Behind a smoked window in the front of a robot's round head sit its eyes. The window's left edge needs a hidden support that carries its screws and finds its own place while it is being fixed, because nobody can measure inside the head.
- Shell: rigid PVC ball, 147 mm outside radius, 3.5 mm wall.
- Opening: side edge 84 mm from the centre, toward the robot's own left, from 77 mm below to 9 above, corners of 8 mm radius. Top and bottom edges arch away from each other toward the middle, by 10 and 9 mm.
- Window: 3.5 mm acrylic, flush, with a gap of 1.2 mm all round.
- Screws: M3, 76 mm to the left, 70 below and 3 above, square to the ball.
- The eye unit's corner comes within 136 mm of the centre.
- 200 a year; it enters from the back of the head.

The support is a curved strip bonded inside the shell, with a thin rib on its outer face that stands in the gap round the window. The rib follows the opening's edge and both corners, so it sets the strip's place up and down with no jig. Sideways it stops the strip only toward the ear, so the strip is clamped with its rib held against the opening's side edge until the glue has set.

That detail on a curved part, 200 times a year, calls for printing, in PA12. Along the side the rib is 0.9 mm thick, with 0.1 mm of play to the shell and 0.2 to the window. It stops 2.2 mm below the skin, so the gap still looks like a gap. A print of this height can come out 0.3 mm too long, and 0.1 of play above and below would add up to only 0.2, so some strips wouldn't go in. There the rib is therefore 0.8 thick, with 0.2 of play to the shell at each end, 0.4 in all, and still 0.2 to the window. The strip is clamped with its rib down on the opening's lower edge as well, so that this play can't set the window askew.

The strip covers 67 to 96 mm to the left: 12 mm behind the shell for glue, 1.2 behind the gap and 15.8 behind the window. It is 100 mm high and 6 mm thick, which holds 4 mm M3 inserts in two 4 mm holes. Its inner face lies at 137.3 mm from the centre, just clear of the eyes.

The part in CadQuery (millimetres):

```python
"""Left visor strip."""

import math
import cadquery as cq

WALL = 3.5
BOND = 0.15  # glue line
BACKING = 6  # thickness of the strip
RIB_PLAY, RIB_T, RIB_SUNK = 0.1, 0.9, 2.2  # the rib in the gap round the window: its play to the shell, its thickness, and how deep it stops under the skin
RIB_EASE = 0.1  # more play above and below, off the rib's thickness: a print can come out 0.3 too long
INSERT_D = 4
HEAD_R = 147
VISOR_W, VISOR_Z, VISOR_ARCH, VISOR_R = 168, (-77, 9), (9, 10), 8
VISOR_SCREWS = [(76, z) for z in (-70, 3)]
VISOR_STRIP = (67, 96)


def visor_outline(gap=0, ease=0):
    """The opening, or what lies in it with a gap all round, drawn out to the front; ease is added to the gap above and below."""
    low, high, half = VISOR_Z[0] + ease + gap, VISOR_Z[1] - ease - gap, VISOR_W / 2 - gap
    return (
        cq.Workplane("XZ")
        .moveTo(-half, low)
        .threePointArc((0, low - VISOR_ARCH[0]), (half, low))
        .lineTo(half, high)
        .threePointArc((0, high + VISOR_ARCH[1]), (-half, high))
        .close()
        .extrude(HEAD_R)
        .edges("|Y")
        .fillet(VISOR_R - gap)
    )


def through_wall(x, z, d):
    """The room of a hole through the front of the ball, square to its skin."""
    point = (x, -math.sqrt(HEAD_R**2 - x * x - z * z), z)
    return (
        cq.Workplane(cq.Plane(origin=point, normal=point))
        .workplane(offset=2)
        .circle(d / 2)
        .extrude(-(WALL + BACKING + 4))
    )


def ball_layer(outer, inner):
    """What lies of the ball between two depths under the skin."""
    return cq.Workplane("XY").sphere(HEAD_R - outer).cut(cq.Workplane("XY").sphere(HEAD_R - inner))


def strip_outline(across, heights):
    return (
        cq.Workplane("XZ")
        .center(sum(across) / 2, sum(heights) / 2)
        .rect(across[1] - across[0], heights[1] - heights[0])
        .extrude(HEAD_R)
    )


def make_left_visor_strip():
    """A plate that is bonded behind the opening, with the holes for the inserts that take the window's screws."""
    outline = strip_outline(VISOR_STRIP, (VISOR_Z[0] - 7, VISOR_Z[1] + 7))
    plate = ball_layer(WALL + BOND, WALL + BOND + BACKING).intersect(outline)
    rib = visor_outline(RIB_PLAY, RIB_EASE).cut(visor_outline(RIB_PLAY + RIB_T)).intersect(outline)
    strip = plate.union(ball_layer(RIB_SUNK, WALL + BACKING / 2).intersect(rib))
    for x, z in VISOR_SCREWS:
        strip = strip.cut(through_wall(x, z, INSERT_D))
    return strip


result = make_left_visor_strip()
```
